A timber grab's frame has two side walls. This part closes it over the top, round the nose and under the chin, and hangs it from the crane. Measure from the coupling's centre on the top face.

- Coupling: six M16 bolts on a 173 mm circle, two of them square to the grab's length; a 116 mm collar reaches 8 mm down. Load 21.1 kN, from 2000 kg of logs and the grab's own 150 kg.
- Walls: outer faces 196 mm apart, stepping in along the top from 95 to 234 mm ahead, to 148 at the nose. Under the chin they part again over its last 71 mm, to 187 at its end.
- Outer line: level from 108 mm behind to 108 ahead, down at 12.5° to a nose 393 ahead, vertical to 143 below, then back under at 38° for 132 mm.
- Keep a lane 60 mm wide open from 165 to 355 mm ahead, for the cylinder's port and pipe and for greasing its nipple.
- Jaw ears 75 mm wide sweep a 134 mm radius about an axis 260 ahead and 295 below. Their pin and its fastenings, 108 mm wide in all, sweep 112 mm about the same axis.
- The cylinder pushes the nose forward with 96 kN at every grip.
- 300 a year, outdoors.

Top, nose and chin are one load path, so I make them one band of 10 mm S355, laser-cut and bent three times, by 12.5°, 77.5° and 52°. Separate plates would put seams across the corners that bend at every grip. The chin is bent first.

Along the top and nose the band stands 6 to 10 mm proud of the walls, which leaves a ledge for the fillet welds. It narrows toward the nose with them.

A 66 mm slot clears the port and pipe and runs on round the front bend. The chin's notch is 112 mm wide and 85 deep, for the jaw's ears. It leaves two horns that flex with each grip, so its corners have a 40 mm radius.

The collar drops into a 116.4 mm hole. The 17.5 mm bolt holes stay about 21 mm clear of the first bend, which is too slight to distort them, so they are laser-cut with the outline.

The model, in CadQuery:

```python
"""Hood. x runs ahead to the nose and z up, from the coupling's centre on the underside, 10 mm below the top face."""

import math
import cadquery as cq

PLATE = 10
K_FACTOR = 0.43  # where the neutral line lies in a bend
TOP = 295
HOOD_END, HOOD_R, NOSE_Y, CHIN_Z = 108, 23, -393, 152
HOOD_SLOPE, CHIN_SLOPE, CHIN_LENGTH = 12.5, 38, 132
HOOD_HALF, NOSE_HALF, HOOD_TAPER, CHIN_HALF, CHIN_TAPER = 104, 81, 135, 101, 70
SLOT_HALF, SLOT_START, SLOT_DROP, SLOT_R = 33, 46, 11, 8
NOTCH_HALF, NOTCH_DEPTH = 56, 85
NOTCH_R = 40  # the chin's horns stiffen the walls' joggle and bend at their roots with every grip
SLIP = 0.4  # the laser-cut hole over the collar that drops into it
BOLT_CIRCLE, BOLTS, BOLT_HOLE = 173, 6, 17.5
COLLAR_D = 116


def allowance(angle, radius):
    """The length of plate that a bend takes."""
    return math.radians(angle) * (radius + K_FACTOR * PLATE)


def flat(blank, start, end):
    """The blank's part between two stations."""
    window = cq.Workplane("XY", origin=(start, 0, 0)).box(end - start, 2 * HOOD_HALF, PLATE, centered=(False, True, False))
    return blank.intersect(window)


def folded(blank, start, end, *bends):
    """A blank of plate, bent. Each bend: where it starts and ends, the angle downward, the inside radius."""
    solids, place = [], cq.Location()
    for bend_start, bend_end, angle, radius in bends:
        panel = flat(blank, start, bend_start)
        solids += [solid.moved(place) for solid in panel.solids().vals()]
        for section in panel.faces(">X").vals():
            arc = cq.Solid.revolve(section, angle, cq.Vector(bend_start, 0, -radius), cq.Vector(bend_start, 1, -radius))
            solids.append(arc.moved(place))
        turn = cq.Location((0, 0, 0), (0, 1, 0), angle)
        place = place * cq.Location((bend_start, 0, -radius)) * turn * cq.Location((-bend_end, 0, radius))
        start = bend_end
    solids += [solid.moved(place) for solid in flat(blank, start, end).solids().vals()]
    return cq.Workplane(obj=solids[0].fuse(*solids[1:]).clean())


def set_back(angle, radius=HOOD_R + PLATE):
    return radius * math.tan(math.radians(angle / 2))


HOOD_ANGLES = (HOOD_SLOPE, 90 - HOOD_SLOPE, 90 - CHIN_SLOPE)
BROW = (NOSE_Y, TOP + (NOSE_Y + HOOD_END) * math.tan(math.radians(HOOD_SLOPE)))
HOOD_SIDES = (2 * HOOD_END, math.dist((-HOOD_END, TOP), BROW), BROW[1] - CHIN_Z, CHIN_LENGTH)


def hood_stations():
    """Along the hood's blank: where each bend starts and ends, then the blank's end."""
    marks, backs = [-HOOD_END], [0, *map(set_back, HOOD_ANGLES), 0]
    for k, length in enumerate(HOOD_SIDES):
        marks.append(marks[-1] + length - backs[k] - backs[k + 1])
        if k < len(HOOD_ANGLES):
            marks.append(marks[-1] + allowance(HOOD_ANGLES[k], HOOD_R))
    return marks[1:]


STATIONS = hood_stations()
HOOD_BENDS = [(STATIONS[2 * k], STATIONS[2 * k + 1], angle, HOOD_R) for k, angle in enumerate(HOOD_ANGLES)]


def blank_hood():
    edge = [(-HOOD_END, HOOD_HALF), (STATIONS[1], HOOD_HALF), (STATIONS[1] + HOOD_TAPER, NOSE_HALF), (STATIONS[-1] - CHIN_TAPER, NOSE_HALF), (STATIONS[-1], CHIN_HALF)]
    slot_from, slot_to = STATIONS[1] + SLOT_START, STATIONS[3] + SLOT_DROP
    blank = (
        cq.Workplane("XY")
        .polyline([(x, -y) for x, y in edge] + edge[::-1])
        .close()
        .moveTo(0, 0)
        .circle((COLLAR_D + SLIP) / 2)
        .polarArray(BOLT_CIRCLE / 2, 90, 360, BOLTS)
        .circle(BOLT_HOLE / 2)
        .extrude(PLATE)
    )
    # for the cylinder's port
    slot = (
        cq.Workplane("XY", origin=((slot_from + slot_to) / 2, 0, 0))
        .rect(slot_to - slot_from, 2 * SLOT_HALF)
        .extrude(PLATE)
        .edges("|Z")
        .fillet(SLOT_R)
    )
    # for the narrow jaw's ears
    notch = (
        cq.Workplane("XY", origin=(STATIONS[-1], 0, 0))
        .rect(2 * NOTCH_DEPTH, 2 * NOTCH_HALF)
        .extrude(PLATE)
        .edges("|Z")
        .fillet(NOTCH_R)
    )
    return blank.cut(slot).cut(notch)


result = folded(blank_hood(), -HOOD_END, STATIONS[-1], *HOOD_BENDS)
```
